We need a pair of holders for an ultrasonic sensor at the front edge of a robot's deck. The sensor must go in and out without tools.

Datum: the middle of the sensor board's front face, y rearwards, z up. The board is upright, 45 wide, 20 high and 1.6 mm thick, and weighs 9 g with its parts. Two 16 mm transducers stand on its face at x ±13. On its back, parts fill x −5 to 5 and everything beyond ±13. The holders stand at x ±9.5.

The deck is 3 mm thick (2.8 to 3.2), with its top at z 6.25 and its front edge at y 6. From that edge a slot 3.3 mm wide runs back to y 11 at each holder. The edge is the back of a bay 45.6 mm wide, whose sides centre the board. A display hangs above, so stay below z 16. Indoor use, gentle driving. Two a year.

A flat rib standing on edge can hold the board and grip the deck in one profile. I cut it from 3 mm acrylic by laser; it fits the deck's slot and passes between the parts on the board's back.

At the rear a fork 10 mm deep and 3.3 mm high slides over the deck and makes a half lap with its slot. Solvent cement then fixes it.

The board stands on a sill in a 1.75 mm gap. A 1.4 mm lip holds its lower edge. Above, a springy finger hooks 0.7 mm over the top edge. Lip and hook both stay clear of the transducers.

The finger is 2.5 mm thick at its root and about 17 mm long to the hook. Lifting it by 0.7 mm strains it by 1.5 × 2.5 × 0.7 / 17² = 0.9%, which acrylic takes if it is done slowly. The slot under the finger ends in 1.2 mm radii, so that the bend has no sharp corner.

CAD program (CadQuery, mm):

```python
"""Sonar rib. The program's x and y are the brief's y and z, and the brief's datum lies at x -62, y 40.5. Its fork slides onto the deck; the sonar stands behind its lip and snaps under its finger."""

import math
import cadquery as cq

T, SHEET_TOL = 3, 0.2  # clear cast acrylic; the sheet is picked with callipers to lie within this
PLAY = SHEET_TOL + 0.1  # of a tab in its slot
LEAD_IN = 0.6  # at the tips of tabs and forks
PCB = 1.6
WHEEL_D = 65
AXLE_Z = WHEEL_D / 2
BOX_W = 22.5
DECK_Z = AXLE_Z + BOX_W / 2
DECK_TOP = DECK_Z + T
SONAR_H = 20
SONAR_Y = -62
SONAR_Z = 40.5
BAY_Y = -56
RIB_SEAT = -51
RIB_LAP = 10
BARB = 0.7

face, back, end = SONAR_Y - PLAY / 2, SONAR_Y + PCB, RIB_SEAT + RIB_LAP
low, top = SONAR_Z - SONAR_H / 2, SONAR_Z + SONAR_H / 2 + PLAY / 2
nose, root = face - 2, end - 4


def rounded(edge):
    c = edge.Center()
    return math.isclose(c.x, end) or math.isclose(c.x, root) and c.y < top + T + 1 or math.isclose(c.y, low - T)


rib = (
    cq.Workplane("XY")
    .polyline([
        (nose, low - T), (BAY_Y, low - T), (end, DECK_Z - 4), (end, top + 5.5),
        (root, top + 5.5), (back, top + 2), (nose, top + 2), (nose, top + 1), (face, top - PLAY / 2 - BARB), (face, top), (back, top), (root, top + T),  # finger
        (root, top), (back, top - 2), (back, low), (face, low), (face - 0.4, low + 1.4), (nose, low + 1.4),  # rest and lip
    ])
    .close()
    .extrude(T)
    .edges("|Z")
    .filter(rounded)
    .fillet(1.2)
)

slot_low = DECK_TOP - T - PLAY
slot = (
    cq.Workplane("XY")
    .polyline([
        (RIB_SEAT, slot_low), (end - LEAD_IN, slot_low), (end, slot_low - LEAD_IN),
        (end, DECK_TOP + LEAD_IN), (end - LEAD_IN, DECK_TOP), (RIB_SEAT, DECK_TOP),
    ])
    .close()
    .extrude(T)
)

result = rib.cut(slot)
```
